Two of these carry the rear of a circuit board above the deck of a small robot that students handle.

Requirements, measured up from the deck's top:
- Board underside at 47 mm; board 1.6 mm thick with a 2.7 mm hole.
- From below, an M2.5 screw stands 6.8 mm above the deck, tightened to 0.4 N·m.
- On the board sits a 12 mm spacer with an M2.5 internal thread, which must clamp the board to this part.
- A soft battery pack lies 4.5 mm behind the axis.
- Worst loads: 25 N sideways at board height, and 43 N downward.
- 600 needed each year, for indoor use.

The side load sets the section: 25 N × 47 mm = 1,175 N·mm at the foot. A hexagon 5 mm across flats, drilled for the screw, sees about 100 MPa there, well within 6061-T6. Its corners reach 2.9 mm from the axis and stay 1.6 mm off the battery. The flats take a spanner while the screw is tightened.

It is turned from hexagon bar. The foot has 8 mm of M2.5 thread in a 10 mm deep hole, so the screw cannot bottom.

On top an integral M2.5 stud stands 6.6 mm high. It passes the 1.6 mm board and leaves 5 mm for the spacer's thread. A 1.9 mm relief at its root gives the threading tool room to run out.

The part in build123d (millimetres):

```python
"""Rear post."""

from build123d import *

POST_THREAD = 2.5
POST_CORE = 2.05
POST_CHAMFER = 0.2
POST_THREAD_L = 8
POST_DRILL_L = 10
STANDOFF_AF, STUD_L, STUD_RELIEF_D, STUD_RELIEF_L, STUD_CHAMFER = 5, 6.6, 1.9, 1.1, 0.3
REAR_POST_L = 47
CUT = Mode.SUBTRACT


def disc(d, z0, z1, mode=Mode.ADD):
    """A cylinder on the Z axis between two heights."""
    with Locations((0, 0, (z0 + z1) / 2)):
        Cylinder(d / 2, abs(z1 - z0), mode=mode)


length = REAR_POST_L

with BuildPart() as body:
    with BuildSketch():
        RegularPolygon(STANDOFF_AF / 2, 6, major_radius=False)
    extrude(amount=length)
    disc(STUD_RELIEF_D, length, length + STUD_RELIEF_L)
    disc(POST_THREAD, length + STUD_RELIEF_L, length + STUD_L)
    chamfer(body.edges().group_by(Axis.Z)[-1], STUD_CHAMFER)
    disc(POST_THREAD, 0, POST_THREAD_L, CUT)
    disc(POST_CORE, 0, POST_DRILL_L, CUT)
    chamfer(body.edges().filter_by(GeomType.CIRCLE).group_by(Axis.Z)[0], POST_CHAMFER)

result = body.part
```
